- Wall of the oil tank under a hand pump, for 1,500 presses a year.
- It holds 1.0 litre of mineral oil, together with a 12 mm tie rod and a 14 mm suction tube. The tank is vented, so there is no pressure.
- Below: a flat steel floor plate, to be joined oil-tight.
- Above: the pump's valve block. Its underside is 226 mm above the floor plate, and the tie rod sets that distance. The tube must not be clamped between the two.
- A spigot on the block, 82.2 mm across, reaches 12 mm down into the tank. It carries a 77 x 3 mm O-ring in a groove with a 77.7 mm root, 4 to 8 mm below the underside.
- The tank is pushed up over the ring by hand, and comes off for oil changes.
- Outside: damp and dust.

Stock tube, 88.9 x 4 mm in S235, needs only sawing and a short boring cut, and it welds easily to the floor plate. Its section inside is 5,140 mm². One litre of oil, plus 0.05 litre for rod and suction tube, stands 204 mm deep and stays 10 mm below the spigot.

The raw bore of 80.9 mm would not take the spigot, and drawn tube is no sealing face. The top 13 mm is therefore bored to 82.5 mm, which leaves a 3.2 mm wall. It squeezes the 3 mm ring to 2.4 mm, a fifth.

The mouth opens to 84.5 mm over the last 3 mm. That is wider than the stretched ring, so the ring slides in without being cut.

The tube is 225.5 mm long. The 0.5 mm gap under the block lets the floor plate seat on the tie rod first. Powder coat protects the outside; the sealing bore is masked.

CAD program (CadQuery, mm):

```python
"""Tank tube."""

import cadquery as cq

TANK_D, TANK_WALL, TANK_L = 88.9, 4, 226
TANK_TUBE_L = TANK_L - 0.5  # the floor plate seats on the tie rod before the sawn tube meets the block
TANK_SEAT_D, TANK_SEAT_L, TANK_MOUTH_D, TANK_LEAD_IN = 82.5, 13, 84.5, 3  # bored for the ring

result = (
    cq.Workplane("XZ")
    .moveTo(TANK_D / 2 - TANK_WALL, 0)
    .lineTo(TANK_D / 2, 0)
    .lineTo(TANK_D / 2, TANK_TUBE_L)
    .lineTo(TANK_MOUTH_D / 2, TANK_TUBE_L)
    .lineTo(TANK_SEAT_D / 2, TANK_TUBE_L - TANK_LEAD_IN)
    .lineTo(TANK_SEAT_D / 2, TANK_TUBE_L - TANK_SEAT_L)
    .lineTo(TANK_D / 2 - TANK_WALL, TANK_TUBE_L - TANK_SEAT_L)
    .close()
    .revolve(360, (0, 0, 0), (0, 1, 0))
)
```
